A satellite's antenna panel swings open once on two hinges, and each hinge has one shaft that turns with the panel, carries the opening spring and drives a damper. From the hinge's middle, a 16 mm wide arm is locked to the shaft by a 3 mm cross pin, and two bushes of 10 mm bore end 21 mm out on each side. On one side a spring of 4 mm wire, 22 mm inside and 30 outside, lies from 40 to 92 mm; on the other a 5 N m damper takes, between 23.5 and 41 mm, an 8 mm shaft with a flat 3 mm from the axis, its plane 40° from the cross pin. Launch puts 1.1 kN across the hinge, and 210 shafts are needed yearly.

One turned shaft does three jobs in line, so there is nothing to couple or align. I choose stainless 303: it turns easily, doesn't rust in storage, and runs well in plain bushes.

In the bushes it is 9.9 mm, which leaves up to 0.1 mm of play. The arm fills the space between them, so 1.1 kN shears it by only 1,100 / (2 × 77) = 7 MPa. Bending counts for more: each half of the load has a lever of about 10.7 mm, from the middle of half the arm to the middle of a bush, which makes 550 × 10.7 = 5,900 N mm. At worst the cross hole leaves a section modulus of 46 mm³ there, so the stress is 128 MPa, about half of the steel's yield of 240.

Beyond the bushes it grows to 20 mm and becomes the spring's arbor. The coil is 22 mm inside and tightens by about 0.6 mm when the panel is folded, so it stays free. A 26 mm head at 94 mm keeps the coil from walking off.

The other end steps down to 7.94 mm for the damper, with a flat 17 mm long. The cross hole is reamed at the hinge's middle, at 40° to the flat, so that the damper is in step with the arm.

CAD program (build123d, mm):

```python
"""Hinge pin. Its head keeps the spring on the arbor; the flat on its tail drives the damper."""

import math
from types import SimpleNamespace
from build123d import *

FLANK = 282
PANEL_T = 8
FACE = FLANK + PANEL_T
BLANKET_T = 3
ARRAY_T = 37.5
ARRAY_ANGLE = 40
HINGE_R = 325
HINGE_IN_ARRAY = (7, 65)
HINGE_PIN = 10
CROSS_PIN = 3
DAMPER_SHAFT = 8
DAMPER_FLAT = 3
ARBOR_D = 20
HINGE_SPRING = SimpleNamespace(wire=4, d=26, coils=12, leg=70, x=40)
PLAY = 0.06
BUSH_PLAY = 0.1
LEAD_IN = 0.4  # usual chamfer on the edges of turned pieces; this pin has 0.3
ON_BASE = (Align.CENTER, Align.CENTER, Align.MIN)


def turned(point, angle):
    """A point of the plane, turned about the origin."""
    c, s = math.cos(math.radians(angle)), math.sin(math.radians(angle))
    return point[0] * c - point[1] * s, point[0] * s + point[1] * c


def outline(points, radius=0, plane=Plane.XY):
    with BuildSketch(plane) as sketch:
        turn = sum(a[0] * b[1] - a[1] * b[0] for a, b in zip(points, points[1:] + points[:1]))
        Polygon(*(points if turn > 0 else points[::-1]), align=None)
        if radius:
            fillet(sketch.vertices(), radius)
    return sketch.sketch


def section(points, edge=LEAD_IN):
    """Half the section of a round piece from (diameter, z), with a lead-in chamfer on each outside corner."""
    points = [Vector(d / 2, z) for d, z in points]
    sense = sum(a.cross(b).Z for a, b in zip(points, points[1:] + points[:1]))
    broken = []
    for before, here, after in zip(points[-1:] + points, points, points[1:] + points[:1]):
        come, go = here - before, after - here
        sharp = come.normalized().cross(go.normalized()).Z * math.copysign(1, sense) > 0.9
        if edge and sharp and here.X > 0 and min(come.length, go.length) > 2.4 * edge:
            broken += [here - come.normalized() * edge, here + go.normalized() * edge]
        else:
            broken.append(here)
    return outline([(p.X, p.Y) for p in broken], plane=Plane.XZ)


def drill(spots, way, d, depth):
    with Locations(*[Plane(spot, z_dir=way) for spot in spots]):
        Cylinder(d / 2, depth, align=ON_BASE, mode=Mode.SUBTRACT)


HINGE_REACH, HINGE_RISE = HINGE_IN_ARRAY[1] - ARRAY_T, HINGE_R - FACE


def spring_leg(s, y, z, sense):
    """Root and tip of a leg that leaves the coil at a tangent and passes through (y, z); sense 1: the wire runs on anticlockwise."""
    start = math.atan2(z, y) - sense * math.acos(s.d / 2 / math.hypot(y, z))
    return [turned(p, math.degrees(start)) for p in ((s.d / 2, 0), (s.d / 2, sense * s.leg))]


def leg_on_face(s, z, way, sense):
    """A leg whose tip presses on the face at z, on the side way of the axis."""
    z -= math.copysign(s.wire / 2 - 0.12, z)
    return spring_leg(s, way * math.sqrt(s.d ** 2 / 4 + s.leg ** 2 - z * z), z, sense)


def spring_ends(s):
    return s.x + s.wire / 2, s.x + (s.coils + 0.5) * s.wire


HINGE_SPRING.legs = [leg_on_face(HINGE_SPRING, -HINGE_RISE, 1, 1), [turned(p, ARRAY_ANGLE) for p in leg_on_face(HINGE_SPRING, HINGE_REACH - BLANKET_T, 1, -1)]]

head, body, tail = spring_ends(HINGE_SPRING)[1] + 4, HINGE_PIN - BUSH_PLAY, DAMPER_SHAFT - PLAY
with BuildPart() as piece:
    revolve(section([(0, -40), (tail, -40), (tail, -21.5), (body, -21.5), (body, 21.5), (ARBOR_D, 21.5), (ARBOR_D, head), (HINGE_SPRING.d, head), (HINGE_SPRING.d, head + 4), (0, head + 4)], 0.3), Axis.Z)
    with Locations((DAMPER_FLAT, 0, -40)):
        Box(5, 10, 17, align=(Align.MIN, Align.CENTER, Align.MIN), mode=Mode.SUBTRACT)
    drill([(*turned((0, -HINGE_PIN / 2), ARRAY_ANGLE), 0)], (*turned((0, 1), ARRAY_ANGLE), 0), CROSS_PIN, HINGE_PIN)

result = piece.part
```
